Forty of these pins a year each hold the foot of a lift cylinder in an outdoor machine. The pin crosses two 12 mm plates with 30 mm holes, whose inner faces are 126 mm apart. Between them sits the cylinder's eye, 125 mm wide, with PTFE-lined bushes for a 30 mm pin. The cylinder pushes square to the pin with up to 50 kN and rocks through about 11°. The pin should stay still in the plates and let the bushes slip. It is fitted and drawn with the plates out of the machine; in place, 53 mm is free beyond each plate.

Bending decides the material. With 50 kN spread over the 125 mm eye and the plates' middles 69 mm from the centre, the moment is 25 kN x (69 - 31) mm = 0.95 kN m. On a 30 mm pin that is about 360 MPa, which S355 wouldn't stand. Heat-treated 42CrMo4 does.

The pin is turned, skin-hardened, ground and chromed, which gives the bushes a hard, smooth partner that resists rust. At 29.92 mm it slides in by hand. It needs no key: the friction in the steel plates is about twice that in the lined bushes, so the bushes slip first.

It is 150 mm long, flush with the plates' outer faces. An M8 thread, 20 mm deep, in each end takes a screw for a retaining cap, so either end can be opened and nothing long sticks out. Chamfers of 1 mm help it into the holes.

The part in build123d (millimetres):

```python
"""Lift base pin."""

import math
from build123d import *

CHEEK_X, PLATE_T = 63, 12
PIN_PLAY = 0.08


def upward(wire):
    face = Face(wire)
    return face if face.normal_at().Z > 0 else -face


def outline(*corners):
    """A face through corners (x, y), or (x, y, radius) where the corner is rounded."""
    face = upward(Wire.make_polygon([c[:2] for c in corners]))
    for x, y, radius in (c for c in corners if len(c) == 3 and c[2]):
        face = face.fillet_2d(radius, [min(face.vertices(), key=lambda v: math.hypot(v.X - x, v.Y - y))])
    return face


def turned(*profile, mode=Mode.ADD):
    """Revolves the profile (radius, z) about z."""
    revolve(Plane.XZ * outline(*profile), Axis.Z, mode=mode)


def pin(d, length, thread=8, neck=None):
    """A pin with a tapped hole in each end for its cap; neck: the diameter of ends that carry a plate against a shoulder.

    It stands still in its plates, where the friction is twice that in the PTFE-lined bushes.
    """
    r, end = (d - PIN_PLAY) / 2, length / 2
    if neck:
        n, end = (neck - PIN_PLAY) / 2, end - 0.8
        rim = [(r, length / 2 - PLATE_T - 0.5), (r - 0.5, length / 2 - PLATE_T), (n, length / 2 - PLATE_T), (n, end - 1), (n - 1, end)]
    else:
        rim = [(r, end - 1), (r - 1, end)]
    half = [*rim, (thread / 2, end), (thread / 2, end - 2.5 * thread), (0, end - 2.5 * thread - 1.4)]
    turned(*half, *[(r, -z) for r, z in reversed(half)])


with BuildPart() as part:
    pin(30, 2 * (CHEEK_X + PLATE_T))

result = part.part
```
